- The fixed half of a side arm that changes length, on a frame that sits on a charcoal trough. The same piece must serve left and right.
- Datum: x inward from the outside of the gear case's end tab, y back from the case's front face, z up from the skewer sockets.
- End tab: M4 threads at y = 5.5, z = ±13. The case's rear face is at y = 13.6.
- Sliding half: a channel 61.8 mm high and 14 mm deep, its back at x = 0. Its front end travels from y = 19.4 to 159.4 and must not drop out or twist free.
- Clamp: M5 screw at y = 180, z = 0, and a key 4.5 mm high that fills y = 170.5 to 172.
- Rear rail: its ends, z = -26 to 26, reach in to x = 2.5 and come forward to y = 186.2. Its ledge, lower down, ends at x = 16.5.
- Load: 23 N along the arm.
- Fat, heat, weather.
- 40,000 a year.

The arm has to guide a channel on all sides and still let the rail's ends in, so it is a channel with inturned lips, in 0.8 mm stainless 430. It is 64 mm high, which leaves the slider 0.3 mm above and below. The lips stand 0.7 mm clear of the slider's edges, and the gap between them is 54 mm, enough for the 52 mm rail.

At 198 mm long it still holds 39 mm of the slider at full reach. In front the flanges stop just behind the case, and a flat tongue 57 mm high runs on over the end tab to the two screws.

A 3 x 5.5 mm hole ahead of the clamp screw takes the key.

Top and bottom are alike, so one tool makes both hands. The die pierces, folds the lips and cuts off. The flanges follow on a brake under a gooseneck, since the closed shape would lock onto a die.

The part in CadQuery (millimetres):

```python
"""Outer side. Lipped channel, the same left and right; x = 0 is the outside of the web, so the brief's x = 0 lies at x = T."""

import cadquery as cq

T, R = 0.8, 1.2  # thickness, inside radius
CLEAR_HOLE = 4.5
CORNER_R, NICK = 2, 0.4  # outer corners, and the sharpest that a punch has
SPACER_L = 12
WALL_Y = T + SPACER_L
SIDE_SCREW_Y, SCREW_Z = 5.5, (-13, 13)
SIDE_H, SIDE_L, FLANGE, LIP = 64, 198, 16.3, 5
TONGUE_H, TONGUE_L = 57, WALL_Y + T + 0.3  # the web runs on to the wall's tab; the flanges end behind the wall
CLAMP_Y = 180
SLOT_W = 5.5
NUT_T = 1.5
NUT_W = 13
NOSE_X = NUT_W / 2 + 2 * NUT_T
NOSE_HOLE_L, NOSE_HOLE_Y = 3, CLAMP_Y - NOSE_X + 1


def block(x, width, height):
    """Block as long as the flanges, from x on, centred on z = 0."""
    return cq.Workplane("XY", origin=(x, TONGUE_L, 0)).box(
        width, SIDE_L - TONGUE_L, height, centered=(False, False, True)
    )


channel = (
    block(0, FLANGE, SIDE_H).edges("|Y").fillet(R + T)
    .cut(block(T, FLANGE - 2 * T, SIDE_H - 2 * T).edges("|Y").fillet(R))
    .cut(block(FLANGE / 2, FLANGE / 2, SIDE_H - 2 * LIP))
)

tongue = (
    cq.Workplane("XY")
    .box(T, SIDE_L / 2, TONGUE_H, centered=(False, False, True))
    .edges("|X")
    .fillet(CORNER_R)
)

screw_holes = (
    cq.Workplane("YZ")
    .pushPoints([(SIDE_SCREW_Y, z) for z in SCREW_Z])
    .circle(CLEAR_HOLE / 2)
    .extrude(T)
)
clamp_hole = cq.Workplane("YZ").center(CLAMP_Y, 0).circle(SLOT_W / 2).extrude(T)
nose_hole = (
    cq.Workplane("YZ")
    .center(NOSE_HOLE_Y, 0)
    .rect(NOSE_HOLE_L, SLOT_W)
    .extrude(T)
    .edges("|X")
    .fillet(NICK)
)

result = channel.union(tongue).cut(screw_holes).cut(clamp_hole).cut(nose_hole)
```
